At the end of each drone arm a two-part housing clamps the arm tube, carries the motor on top and shelters the speed controller; this is its lower part, 4,000 a year, washed with a hose and soaked in spray. From the point where the rotor's axis meets the arm's, the 35 mm tube ends 72 mm inward; M4 screws join the upper part at (-112, ±23), (-82, ±23) and (37.5, ±37.5), over a gasket that fills a 1.2 mm gap; the round 90 mm board lies 13 mm below, on M3 screws at (±24, ±30), and its transistors' heat comes out through the underside over 20 x 46 mm round x = 18. On the front arms an atomiser bolts on 22 mm below, with M4 at (0, ±25) and its cable in the middle, while the rotor's 139 N loads the clamp.

Heat and sealing both want metal here, and 4,000 a year pay for a die, so the part is cast in A380, then tapped and painted. Walls are 2 mm, and 2.5 mm round the tube.

Under the transistors the floor rises to 1.1 mm from the board, which squeezes a 1.5 mm gap pad. The rise is hollow beneath, so the wall stays even and casts soundly. Eighteen ribs round the drum give the heat to the rotor's wash.

The neck grips the tube over 50 mm. With 139 N acting 97 mm from its middle, the couple is at least 270 N. The four neck screws draw the halves onto the tube. The two far screws pull up on cast feet that bridge the gap, so the gasket there isn't crushed.

Posts carry the board and take the atomiser's screws. A 12 mm hole passes the cable, and a 3 mm hole leads to a membrane vent. The tapped holes run through the floor, so threadlocker seals their screws. On the rear arms, which have no atomiser, a blind grommet closes the 12 mm hole and two M4 x 6 screws close the atomiser's threads.

CAD program (CadQuery, mm):

```python
"""Lower pod."""

import cadquery as cq
from math import radians, tan

CLEAR = {2.5: 2.9, 3: 3.4, 4: 4.5, 5: 5.5}
TUBE_D = 35
TUBE_END = 72
POD_D, POD_H, POD_WALL, POD_GAP, POD_DRAFT = 100, 22, 2, 0.6, 4
NECK_L = 122
NECK_D = 40
POD_SCREWS = [(-112, -23), (-112, 23), (-82, -23), (-82, 23), (37.5, -37.5), (37.5, 37.5)]
POD_BOSS_H = 8
POD_VENT = (-30, 0)
ESC_Z = -13
ESC_SCREWS = [(-24, -30), (-24, 30), (24, -30), (24, 30)]
SINK_X, SINK_L, SINK_W = 18, 20, 46
SINK_GAP = 1.1
CUP_EAR = 25


def tand(angle):
    return tan(radians(angle))


def oblong(length, width, radius):
    return cq.Sketch().rect(length, width).vertices().fillet(radius)


def turned_x(points):
    """Revolves (x, radius) points about the x axis."""
    return cq.Workplane("XY").polyline(points).close().revolve(360, (0, 0, 0), (1, 0, 0))


def posts(spots, diameter, start, end, draft=0):
    """Round bosses from one height to another, narrowing by their draft."""
    height = abs(end - start)
    tip = diameter / 2 - height * tand(draft)
    base = cq.Vector(0, 0, 0)
    axis = cq.Vector(0, 0, 1 if end > start else -1)
    if draft:
        post = cq.Solid.makeCone(diameter / 2, tip, height, base, axis)
    else:
        post = cq.Solid.makeCylinder(diameter / 2, height, base, axis)
    return cq.Workplane("XY", origin=(0, 0, start)).pushPoints(spots).eachpoint(lambda loc: post.moved(loc))


CENTRE = [(0, 0)]
POD_FEET = POD_SCREWS[4:]  # these screws draw up on feet, the others on the tube


def pod_drum(wall=0):
    drum = posts(CENTRE, POD_D - 2 * wall, 0, POD_H - wall, POD_DRAFT)
    return drum.edges(">Z").fillet(6 - wall)


def pod_plan():
    """The flange where the two shells meet."""
    return (
        cq.Workplane("XY", origin=(-(NECK_L + 30) / 2 + 1, 0, POD_GAP))
        .placeSketch(oblong(NECK_L - 30, 56, 5))
        .extrude(2.6, taper=3)
    )


def pod_skin():
    neck = turned_x([(-NECK_L, 0), (-NECK_L, NECK_D / 2 - 0.8), (0.8 - NECK_L, NECK_D / 2), (-30, NECK_D / 2), (-30, 0)])
    above = cq.Workplane("XY", origin=(0, 0, POD_GAP)).box(
        4 * NECK_L, 4 * POD_D, 2 * POD_H, centered=(True, True, False)
    )
    skin = (
        pod_drum()
        .union(neck)
        .intersect(above)
        .union(pod_plan())
        .union(posts(POD_SCREWS, 9.4, POD_GAP, POD_BOSS_H, 2))
    )
    rib = (
        cq.Workplane("XY")
        .placeSketch(
            oblong(6, 3, 0.8).moved(cq.Location((POD_D / 2 - 0.5, 0, POD_GAP))),
            oblong(4, 2, 0.8).moved(cq.Location((POD_D / 2 - 1.5, 0, POD_H - 7))),
        )
        .loft()
    )
    for angle in (-122, -110, -98, -86, -74, -62, -28, -17, -6, 6, 17, 28, 62, 74, 86, 98, 110, 122):  # cooling ribs
        skin = skin.union(rib.rotate((0, 0, 0), (0, 0, 1), angle))
    return skin.union(posts(POD_FEET, 7.8, POD_GAP, -POD_GAP, 5)).mirror("XY")


def pod_room():
    """The controller's chamber, the tube's seat and the passage between them."""
    passage = turned_x([(-NECK_L, 0), (-NECK_L, TUBE_D / 2 + 0.6), (0.6 - NECK_L, TUBE_D / 2), (0.2 - TUBE_END, TUBE_D / 2),
                        (0.4 - TUBE_END, TUBE_D / 2 - 0.8), (-30, TUBE_D / 2), (-30, 0)])
    return pod_drum(POD_WALL).union(passage).mirror("XY")


def sink_form(wall=0):
    """The floor rises under the transistors; with a wall, the hollow beneath."""
    return (
        cq.Workplane("XY", origin=(SINK_X, 0, -POD_H))
        .placeSketch(oblong(SINK_L + 1 - 2 * wall, SINK_W + 1 - 2 * wall, 4 - wall))
        .extrude(POD_H + ESC_Z - SINK_GAP - wall, taper=4)
    )


CUP_SCREWS = [(0, -CUP_EAR), (0, CUP_EAR)]
cast = False

floor = POD_WALL - POD_H
part = (
    pod_skin()
    .cut(pod_room())
    .union(sink_form())
    .cut(sink_form(POD_WALL))
    .union(posts(ESC_SCREWS, 7.2, floor, ESC_Z, 3))
    .union(posts(CUP_SCREWS, 8.6, floor, ESC_Z - 2, 3))
    .cut(posts(POD_SCREWS, CLEAR[4] + 0.45, POD_GAP, -POD_BOSS_H, 1.5))
    .cut(posts(CENTRE, 12, -POD_H, floor))
    .cut(posts([POD_VENT], 3, -POD_H, floor))
)
if not cast:
    part = part.cut(posts(ESC_SCREWS, 3, -POD_H, 0)).cut(posts(CUP_SCREWS, 4, -POD_H, 0))

result = part
```
